A rover's computer gives off 3 W into the aluminium deck above it. The deck is polished, so it radiates poorly. A covering is needed that lets it shed this heat in full sun, 1,000 W/m², at up to 40 °C.

- Deck: flat, 122 mm wide, from y = 28.3 to y = 224, measured aft from the body's datum.
- A notch in the deck's rear edge, 39 mm wide and centred, starts at y = 185. A camera housing stands in it.
- Six screws hold the deck, at x = ±54 and y = 44, 130 and 218. Their heads are 4.7 mm across, and the deck must come off without disturbing the covering.
- Blown sand and fingers must not lift the edges.
- Two are needed a year.

Paint that radiates well can also soak up sun. A clear film silvered on its back does better: the silver reflects, and the plastic in front radiates. With a tenth of the sunlight absorbed, its area of about 0.0215 m² takes in only 2.2 W.

The film is self-adhesive PET, 0.125 mm thick, laser-cut on its backing paper, so there is no die to buy for two pieces. It covers nearly the whole deck, because heat shed grows with area. I hold the outline 1 mm inside the deck's edges and notch, so that no edge overhangs where a finger or sand could lift it, and round the corners by 1 mm. Holes of 5.5 mm leave 0.4 mm round each screw head, so the screws bear on metal and turn without tearing the film.

CAD program (build123d, mm):

```python
"""Radiator film. A second-surface mirror on the rear deck: it takes in a tenth of the sunlight, and radiates the computer's heat with an emissivity of 0.8."""

from build123d import *

SIDES = (1, -1)  # left, right
SHELL_Y = (-112, 224)
DECK_HALF = 61
BRIDGE_HALF = 28
SEAM = 0.3
DECK_SCREW_X = 54
DECK_SCREW_Y = (-106, -44, 44, 130, 218)
REAR_POD_Y, REAR_POD_HALF = 186, 19
FILM_T, FILM_MARGIN = 0.125, 1


def both_sides(half):
    """The half of an outline at +x, closed by its mirror image."""
    return [*half, *((-x, y) for x, y in reversed(half))]


def holes(d, places):
    with Locations(places):
        Circle(d / 2, mode=Mode.SUBTRACT)


def paired(places):
    return [(s * x, y) for x, y in places for s in SIDES]


half, y0, y1 = DECK_HALF - FILM_MARGIN, BRIDGE_HALF + SEAM + FILM_MARGIN, SHELL_Y[1] - FILM_MARGIN
with BuildPart() as film:
    with BuildSketch() as blank:
        Polygon(*both_sides([(half, y0), (half, y1)]), align=None)
        with Locations((0, REAR_POD_Y - 1 - FILM_MARGIN)):
            Rectangle(2 * (REAR_POD_HALF + FILM_MARGIN) + 1, 50, align=(Align.CENTER, Align.MIN), mode=Mode.SUBTRACT)
        fillet(blank.vertices(), 1)
        holes(5.5, paired([(DECK_SCREW_X, y) for y in DECK_SCREW_Y if y > y0]))  # round the screws' heads
    extrude(amount=FILM_T)

result = film.part
```
